- Carries three live stabs, 480 V, through the steel back of a switch box.
- Datum: middle stab's axis at the box's inner floor; x along the busbars, y across.
- Stabs: y = 0 and ±50, seated 14 mm up. Their jaws, 16 x 18 mm, pass down through floor openings of 24 x 26 mm.
- Per stab: M5 terminal screw and nut at x = 15.5; 3.5 mm tapping screws at x = -15.5 and at x = 15.5, 10 mm further in y.
- M4 studs rise through the floor at x = -3 and 19, y = ±82.
- Between phases: 25.4 mm through air, 50.8 mm over surfaces. To steel: 12.7 mm, or a solid barrier.
- A switch base lies 29.5 mm above the floor. Fingers must not get under it from the -x and -y sides.
- It drops in between bridges at x = -32 and 44.
- 3,000 a year, tooling spread over three years.

One moulding holds all three stabs, so their pitch does not depend on assembly. I chose glass polyester, compression moulded. Every face draws up or down, so the mould needs no side cores.

The seats lift the stabs 14 mm off the steel, beyond the 12.7 mm asked. The screw and nut pockets are blind and leave about 5 mm of plastic below them. Where the jaws pass the floor the air gap is too short, so a shroud with 3 mm walls at its root surrounds each one and reaches 11 mm down.

Ribs as high as the seats stand between the poles. The shortest surface path goes round a rib's end: 2 + 10 + 10.7 + 3 + 10.7 + 10 + 8 = about 54 mm. That is close to 50.8 and should be gauged on mouldings.

A 24 mm high fence closes the two sides that fingers can reach, and leaves 5.5 mm under the switch base. The 4 mm plate has 5 mm holes for the four studs.

The part in build123d (millimetres):

```python
"""Stab insulator."""

from build123d import *

PILOT = 3.1
M5_NUT = (5, 8, 4.7)
PITCH = 50
POLES = (-PITCH, 0, PITCH)
STAB_EAR = 15.5
TOWER = 14
SHROUD = (23, 25)
STAB_FIX = [(-STAB_EAR, 0), (STAB_EAR, 10)]
INSULATOR_W, FENCE_Y, FENCE_L, FENCE_H, FENCE_T = 62, -70, 72, 24, 3
GUIDE_Y, GUIDE_PITCH, GUIDE_KEY = 82, 22, 8  # the four M4 studs are centred 8 off the stabs' line
BASE_T = 4
BRIDGE_Y = 84
PLAY = 0.2


def core_pin(d, depth):
    """A blind moulded hole, with draft."""
    Cone(d / 2 - depth / 90, d / 2, depth, align=(Align.CENTER, Align.CENTER, Align.MAX), mode=Mode.SUBTRACT)


def nut_trap(d, flats, height):
    """The room for a terminal nut under its stab, and for the screw's tip."""
    with BuildPart() as p:
        with BuildSketch():
            RegularPolygon(flats / 2 + PLAY, 6, major_radius=False)
        extrude(amount=-height, taper=1)
        with BuildSketch():
            Circle(d / 2 + 0.3)
        extrude(amount=-9, taper=1)
    return p.part


with BuildPart() as p:
    with BuildSketch():
        RectangleRounded(INSULATOR_W, 2 * GUIDE_Y + 14, 5)
    extrude(amount=BASE_T, taper=2)
    with BuildSketch():  # a fence keeps fingers from the live stabs, on the -x and -y sides
        with Locations((1 - INSULATOR_W / 2, FENCE_Y)):
            Rectangle(FENCE_L, FENCE_T, align=Align.MIN)
            Rectangle(FENCE_T, BRIDGE_Y - FENCE_Y, align=Align.MIN)
            with Locations((FENCE_L, 0)):
                Rectangle(FENCE_T, 19, align=Align.MAX)
    extrude(amount=FENCE_H, taper=1)
    with BuildSketch():  # seats, and ribs that lengthen the creepage between them
        with Locations((0, 2)):
            with GridLocations(0, PITCH, 1, 3):
                RectangleRounded(47, 30, 3)
            with GridLocations(0, PITCH, 1, 2):
                Rectangle(INSULATOR_W - 2, 3)
    extrude(amount=TOWER, taper=1)
    for y in POLES:
        pole = Plane(origin=(0, y, 0))
        with BuildSketch(pole):
            RectangleRounded(*SHROUD, 2)
        extrude(amount=-11, taper=1)
        with BuildSketch(pole):
            Rectangle(17, 19)
        extrude(amount=TOWER, both=True, taper=-1, mode=Mode.SUBTRACT)
        with Locations((STAB_EAR, y, TOWER)):
            add(nut_trap(*M5_NUT), mode=Mode.SUBTRACT)
        with Locations(*[(u, y + v, TOWER) for u, v in STAB_FIX]):
            core_pin(PILOT, 9.5)
    with Locations((GUIDE_KEY, 0)):
        with GridLocations(GUIDE_PITCH, 2 * GUIDE_Y, 2, 2):
            Hole(2.5)

result = p.part
```
